A flexible conduit with air and signals arches over a robot's wrist on its way to the gripper. Something has to hold it up there.

Take the middle of the mounting pad as zero, u up along the pad and v sideways.
- Pad: 28 mm high and 52 mm wide, with M6 taps at v = ±14.
- The conduit is held by two bought clamps. Their centres are at u = 340, v = −95 and at u = 0, v = −62, on the same side.
- Each clamp has a foot 66 mm wide (along v) and 20 mm high, and two M6 screws 50 mm apart along v.
- The conduit tugs at the upper clamp with up to 20 N in any direction as the arm moves; the clamp should give less than 5 mm.
- The site is hosed down.
- 200 a year.

Both clamps and the pad face the same way, so a flat plate does the job with no bend and no weld. It is laser-cut from 5 mm S355 and painted.

The foot spreads from the pad to the lower clamp, so one plate carries both. From there the blade runs up about 72 mm wide, just enough for the upper clamp's 66 mm foot. It ends at u = 356.

Pulled across the sheet with 20 N, the blade bends most at the top of the wide foot: 20 × 280 / (73 × 5² / 6) = 18 MPa. The tip moves about 1.5 mm. Strength is no issue; stiffness and thread length set the thickness. The clamps' M6 screws go into threads in the plate itself, five turns at 5 mm, which saves nuts behind it. Two 6.6 mm holes fix the foot.

The part in build123d (millimetres):

```python
"""Conduit mast."""

import math
from collections import namedtuple
from build123d import *

X = Vector(1, 0, 0)
Z = Vector(0, 0, 1)
SIDES = (-1, 1)  # a clamp's two screws, either side of its middle
PITCH = {3: 0.5, 4: 0.7, 5: 0.8, 6: 1, 8: 1.25, 10: 1.5, 12: 1.75, 16: 2, 18: 1.5, 20: 2.5}  # ISO 261 coarse, but M18 fine
Drilling = namedtuple("Drilling", "at out d depth kind", defaults=["drill"])
Clamp = namedtuple("Clamp", "bore height span")


def facing(at, out):
    out = Vector(out)
    return Location(Plane(at, x_dir=X if abs(out.Z) > 0.999 else Z.cross(out), z_dir=out))


def spot(place, *at):
    return (place * Pos(*at)).position


def way(place, *along):
    return spot(place, *along) - place.position


def clamp_holes(place, clamp, depth=12, kind="tap"):
    return [Drilling(spot(place, 0, s * clamp.span / 2), way(place, Z), 6, depth, kind) for s in SIDES]


CONDUIT_CLAMP = Clamp(38, 24, 50)
MAST_POINTS = [(0, -14), (0, 14)]
MAST_THICK = 5
MAST = [(-14, -96, 6), (356, -130, 6), (356, -58, 6), (60, -30, 20), (14, 26, 6), (-14, 26, 6)]
MAST_CLAMPS = [Pos(340, -95, MAST_THICK), Pos(0, -62, MAST_THICK)]
MAST_TAPS = [h for p in MAST_CLAMPS for h in clamp_holes(p, CONDUIT_CLAMP, MAST_THICK, "through")]


def bends(nodes):
    """An anticlockwise outline as its bends: (start, end, centre, radius), the radius negative where it is hollow."""
    nodes = [(Vector(n[0], n[1]), n[2], n[3] if len(n) > 3 else 0) for n in nodes]
    ways = []
    for (a, _, ra), (b, _, rb) in zip(nodes, nodes[1:] + nodes[:1]):
        ways.append((b - a).normalized().rotate(Axis.Z, math.degrees(math.asin((ra - rb) / (b - a).length))))
    found = []
    for (at, r, wrap), come, go in zip(nodes, ways[-1:] + ways, ways):
        turn = math.atan2(come.cross(go).Z, come.dot(go))
        r = wrap or math.copysign(r, turn)
        centre = at if wrap else at - come * r * math.tan(turn / 2) + Z.cross(come) * r
        found.append((centre - Z.cross(come) * r, centre - Z.cross(go) * r, centre, r))
    return found


def outline(nodes):
    turns, edges = bends(nodes), []
    for (start, end, centre, r), following in zip(turns, turns[1:] + turns[:1]):
        if r:
            edges.append(Edge.make_tangent_arc(start, Z.cross(start - centre) / r, end))
        edges.append(Edge.make_line(end, following[0]))
    return Face(Wire(edges))


def cutter(at, out, points):
    return facing(at, out) * Solid.revolve(Plane.XZ * Face(Wire.make_polygon(list(dict.fromkeys([(0, points[0][1]), *points, (0, points[-1][1])])))), 360, Axis.Z)


def drilled_depth(hole):
    return hole.depth + 2 * PITCH[hole.d] if hole.kind == "tap" else hole.depth


def drill(holes):
    tools = []
    for h in holes:
        points = [(h.d / 2, 0), (h.d / 2, -h.depth)]
        if h.kind == "tap":
            points += [((h.d - PITCH[h.d]) / 2, z) for z in (-h.depth, -drilled_depth(h))]
        elif h.kind in ("ream", "blind"):
            points.append((0, -h.depth - 0.3 * h.d))
        tools.append(cutter(h.at, h.out, points))
    if tools:
        add(tools, mode=Mode.SUBTRACT)


def plate(nodes, thick, holes=(), windows=()):
    """A flat blank with round holes (points, diameter) and windows."""
    rounds = [Wire.make_circle(d / 2, Plane((*p, 0))) for points, d in holes for p in points]
    extrude(Face(outline(nodes).outer_wire(), rounds + [outline(w).outer_wire() for w in windows]), thick, dir=Z)


with BuildPart() as part:
    plate(MAST, MAST_THICK, [(MAST_POINTS, 6.6)])
    drill(MAST_TAPS)

result = part.part
```
